Four of these pillars join the stand of a small press to a bearing plate under its table, and they must place the stand from that plate and not from the table. Measured up from the plate's top face, the table's underside is at 163 mm and its top, on which the stand rests, at 168 mm; plate and stand each have a bored seat of 12 mm, 3 mm deep, on the pillar's axis, the table has a 13 mm hole there, and an M8 screw runs through from below into the stand. At worst the press pulls a joint apart with 760 N, many times an hour, in a kitchen workshop that is wiped daily, and twenty pillars are needed a year.

The screw takes the pull, and the pillar has to stay squeezed between plate and table. It is therefore a 16 mm stainless tube with a 9 mm bore for the M8 screw, turned to a spigot at each end.

The shoulders are 163 mm apart and set the gap. The lower spigot is 2.5 mm long. The upper one is 7.5 mm, since it first passes through the 5 mm table, and both end 0.5 mm short of the bottom of their seats. At 11.97 mm they have 0.03 mm of play in the seats but about 0.5 mm a side in the table's hole, so the table can't push the stand sideways.

The upper shoulder bears on the rim of that hole, about 54 mm². A screw tightened to 5 kN, over six times the pull, presses there with 93 MPa, which 304 stands.

The model, in FreeCAD:

```python
"""Tie pillar."""

import FreeCAD as App
import Part
from FreeCAD import Vector

LEAD = 0.3
SPACER_SPIGOT = 12
SPIGOT_OUT = 2.5
TOP_T = 5
PILLAR_L = 163
TIE_BORE = 9
SLIP = 0.03
SPACER_D = 16

d = SPACER_D
length = PILLAR_L
spigot = SPACER_SPIGOT
bore = TIE_BORE
top = TOP_T + SPIGOT_OUT

bottom = Vector(0, 0, -SPIGOT_OUT)
full_length = SPIGOT_OUT + length + top

part = Part.makeCylinder(d / 2, length)
part = part.fuse(Part.makeCylinder((spigot - SLIP) / 2, full_length, bottom)).removeSplitter()

# both rims of the body and the two ends of the spigot
rims = [e for e in part.Edges if isinstance(e.Curve, Part.Circle)]
rims = [
    e for e in rims
    if e.Curve.Radius > spigot / 2
    or e.Curve.Center.z < -SPIGOT_OUT / 2
    or e.Curve.Center.z > length + top / 2
]
part = part.makeChamfer(LEAD, rims)

part = part.cut(Part.makeCylinder(bore / 2, full_length + 2, bottom - Vector(0, 0, 1)))

result = part
Part.show(result)
```
